Where a servo motor's power lead enters the housing, it needs a cover that turns it from along the motor to straight down. Take as datum the point on the housing's flat top under the lead's exit. The cores go down through an 11 mm hole 16 mm behind it; M3 threads are 9 mm behind it and 11.5 to each side. The flat is 43 mm wide, the seal face ends 26 mm behind, and the next fitting starts 39.5 mm behind. A foam seal needs a steady 1 mm gap. The 6 mm lead leaves forwards through a grommet made for an 8 mm hole in a 2 mm wall, with a 9.6 mm rim. Behind the grommet a nylon ring, 9 mm across and 3 mm long, is crimped on the lead's sheath. A hand's tug mustn't loosen it. Splashes, heat near 100 °C; 20,000 a year.

A hood that is hot, splashed and close to mains-fed wires suits flame-retardant, glass-filled PBT, moulded in one shot. It is 34 mm wide, 26 long and 12 high, open below, with 2 mm walls.

The lead's hole is 8 mm and its centre 5.1 mm above the foot, so the grommet's 9.6 mm rim just clears the foot. The 2 mm end wall takes the lead's pull: the crimped ring, 1 mm wider than the hole, presses the grommet's rim against it. This hole runs across the draw, so the mould has one slide.

Beside the lead the hood narrows to a 16 mm neck, which leaves two ears 4.4 mm high for the screws, with room for a 5.7 mm sealing washer. Behind them it keeps its full width, so the cores can bend down into their hole.

A 5 mm collar under each ear reaches 1 mm down through the seal. The screws clamp solid plastic, and the gap stays at 1 mm if they are tightened to no more than 0.3 N m. Each then presses with 0.3 / (0.2 x 0.003) = 500 N, or 47 MPa on the collar's 10.5 mm² end. The 1.2 N m that a steel M3 screw bears would make that 190 MPa, and crush the collar.

The model, in OpenSCAD:

```openscad
// Power outlet. Its foot is z = 0, 1 mm above the datum on the housing's flat top; the lead leaves toward +Y.

$fn = 96;
eps = 0.01;

GASKET_GAP = 1;
OUTLET_COLLAR_D = 5;
GROMMET_D = 8;
OUTLET_WALL = 2;
OUTLET_W = 34;
OUTLET_L = 26;
OUTLET_H = 12;
OUTLET_TOP_W = 24;
OUTLET_SIDE_H = 6;
OUTLET_NECK = 16;
OUTLET_EAR_H = 4.4;
OUTLET_SCREW = [11.5, 9];
OUTLET_LEAD_H = 5.1;
SCREW_HOLE_R = 1.65;

OUTLET_EARS = [for (s = [-1, 1]) [s * OUTLET_SCREW[0], -OUTLET_SCREW[1]]];
NOTCH_END = -OUTLET_SCREW[1] - 4;


// Points of an arc from angle a0 to a1.
function arc(centre, r, a0, a1, steps = 24) =
    [for (k = [0 : steps]) let (a = a0 + (a1 - a0) * k / steps) centre + r * [cos(a), sin(a)]];

// A box with rounded upright edges, whose sides lean inward by taper degrees.
module drafted_box(x0, y0, x1, y1, radius, h, taper) {
    hull()
        for (x = [x0 + radius, x1 - radius], y = [y0 + radius, y1 - radius])
            translate([x, y, 0])
                cylinder(h = h, r1 = radius, r2 = radius - h * tan(taper));
}

// Joins two outlines that have the same number of points, counterclockwise.
module loft(bottom, top, h) {
    n = len(bottom);
    polyhedron(
        points = concat([for (p = bottom) [p[0], p[1], 0]], [for (p = top) [p[0], p[1], h]]),
        faces = concat(
            [[for (i = [0 : n - 1]) i]],
            [[for (i = [n - 1 : -1 : 0]) n + i]],
            [for (i = [0 : n - 1]) [i, n + i, n + (i + 1) % n]],
            [for (i = [0 : n - 1]) [i, n + (i + 1) % n, (i + 1) % n]]
        )
    );
}

// The power outlet's section, across its lead.
module gable(wall) {
    half = [
        [OUTLET_W, -1],
        [OUTLET_W, OUTLET_SIDE_H - wall],
        [OUTLET_W / 2 - wall, OUTLET_SIDE_H - wall / 2],
        [OUTLET_TOP_W / 2 - wall / 2, OUTLET_H - wall]
    ];
    translate([0, 1, 0])
        rotate([90, 0, 0])
            linear_extrude(OUTLET_L + 2)
                offset(r = 1.5) offset(delta = -1.5)
                    polygon(concat(half, [for (k = [3 : -1 : 0]) [-half[k][0], half[k][1]]]));
}

// The room's plan, a wide back and a neck, with its walls moved in by inset.
function room_plan(inset) =
    let (
        neck = OUTLET_NECK / 2 - OUTLET_WALL,
        wide = OUTLET_W / 2 - OUTLET_WALL,
        back = OUTLET_WALL - OUTLET_L,
        step = NOTCH_END - OUTLET_WALL,
        half = concat(
            arc([wide - 1, back + 1], 1 - inset, -90, 0),
            arc([wide - 1, step - 1], 1 - inset, 0, 90),
            arc([neck + 2, step + 2], 2 + inset, 270, 180),
            arc([neck - 0.6, -OUTLET_WALL - 0.6], 0.6 - inset, 0, 90)
        )
    )
    concat(half, [for (k = [len(half) - 1 : -1 : 0]) [-half[k][0], half[k][1]]]);

module outlet_room() {
    intersection() {
        translate([0, 0, -eps])
            loft(room_plan(0), room_plan(OUTLET_H * tan(1)), OUTLET_H);
        gable(OUTLET_WALL);
    }
}

// Stops that pass through a gasket, so that its screws clamp solid material.
module collars(screws, diameter) {
    for (p = screws)
        translate([p[0], p[1], -GASKET_GAP])
            cylinder(h = GASKET_GAP + eps, r1 = diameter / 2 - GASKET_GAP * tan(2), r2 = diameter / 2);
}

module outlet() {
    difference() {
        union() {
            intersection() {
                drafted_box(-OUTLET_W / 2, -OUTLET_L, OUTLET_W / 2, 0, 2, OUTLET_H + 1, 1.5);
                gable(0);
            }
            collars(OUTLET_EARS, OUTLET_COLLAR_D);
        }

        // Notches above the ears, narrower toward their floor
        for (s = [0, 1])
            mirror([s, 0, 0])
                translate([0, 0, OUTLET_H + eps])
                    mirror([0, 0, 1])
                        drafted_box(OUTLET_NECK / 2, NOTCH_END, OUTLET_W, 5, 2,
                                    OUTLET_H - OUTLET_EAR_H + eps, 1);

        outlet_room();

        // Lead
        translate([0, 1, OUTLET_LEAD_H])
            rotate([90, 0, 0])
                cylinder(h = OUTLET_WALL + 2, d = GROMMET_D);

        // Screw holes
        hole_h = OUTLET_EAR_H + GASKET_GAP + 2 * eps;
        for (p = OUTLET_EARS)
            translate([p[0], p[1], -GASKET_GAP - eps])
                cylinder(h = hole_h, r1 = SCREW_HOLE_R, r2 = SCREW_HOLE_R - hole_h * tan(0.5));
    }
}

outlet();
```
